- Job: one of two plain bearings that let the front half of a patrol vehicle roll against the rear half.
- Shaft: ground steel, 35 f7.
- Housing: steel tube, 50 outside, bored 41, 145 long. One bush enters from each end.
- Datum is the housing's end face. The shaft's thrust face, 50 in diameter, runs 3 mm outside it. The shaft has 0.4 mm of end play in all between the two bushes.
- A rubber V-ring turns with the shaft. Its lip presses on the bush's outer face at up to 59 diameter.
- Grease enters the housing midway between the bushes. It must reach the journal and the thrust face, and leave under the V-ring.
- Load: 2.5 kN radial, and up to 800 N axial when towed.
- Motion: slow rocking, 17° each way.
- Environment: mud, water and dust.
- 60 a year.

Slow rocking under load in mud suits greased bronze, so the bush is turned from phosphor bronze.

The body is 41.07 mm outside for a press fit in the 41 mm bore. Pressing closes the bore by about 0.05 mm, so I turn it to 35.08 mm and it ends within 35 H8.

The bush is 28 mm long over all. At 2.5 kN the bore sees 2,500/(35 × 26.5) = 2.7 MPa. The 3 mm flange takes the towing pull on the ring that the 50 mm thrust face covers, at about 1 MPa. It is 66 mm across, so the V-ring's lip also runs on bronze.

One 3 mm wide groove is broached through the full length, about 0.8 mm deep. It carries grease from the middle of the housing along the journal. It ends in the 1 mm chamfer at the flange, which feeds the thrust face. From there the grease gets out under the V-ring through the 0.4 mm end play. That gap is open at only one end at a time, so the pivot must be greased twice: with the vehicle's halves pushed together, then pulled apart. The wall under the groove is still 2.2 mm.

CAD program (FreeCAD, mm):

```python
"""Pivot bush. Its groove leads the grease along the journal to the chamfer at the thrust face.
z = 0 is the flange's outer face, 3 mm outside the housing's end face; the body points into the housing, toward +z."""

import FreeCAD as App
import Part
from FreeCAD import Vector

BUSH_D = 41
BUSH_PRESS = 0.07
BUSH_BORE = 35.08
BUSH_L = 28
BUSH_FLANGE = 3
BUSH_FLANGE_D = 66
GREASE_GROOVE = (3, 18.3)


def turned(profile):
    """A body of revolution about z from (radius, z) points."""
    points = [Vector(x, 0, z) for x, z in profile]
    section = Part.Face(Part.makePolygon(points + points[:1]))
    return section.revolve(Vector(0, 0, 0), Vector(0, 0, 1), 360)


r, i, rim = (BUSH_D + BUSH_PRESS) / 2, BUSH_BORE / 2, BUSH_FLANGE_D / 2
bush = turned([(i + 1, 0), (rim - 0.5, 0), (rim, 0.5), (rim, BUSH_FLANGE), (r, BUSH_FLANGE), (r, BUSH_L - 1), (r - 0.5, BUSH_L), (i + 0.5, BUSH_L), (i, BUSH_L - 0.5), (i, 1)])
groove = Part.makeBox(GREASE_GROOVE[1], GREASE_GROOVE[0], BUSH_L, Vector(0, -GREASE_GROOVE[0] / 2, 0))
bush = bush.cut(groove)

result = bush
Part.show(result)
```
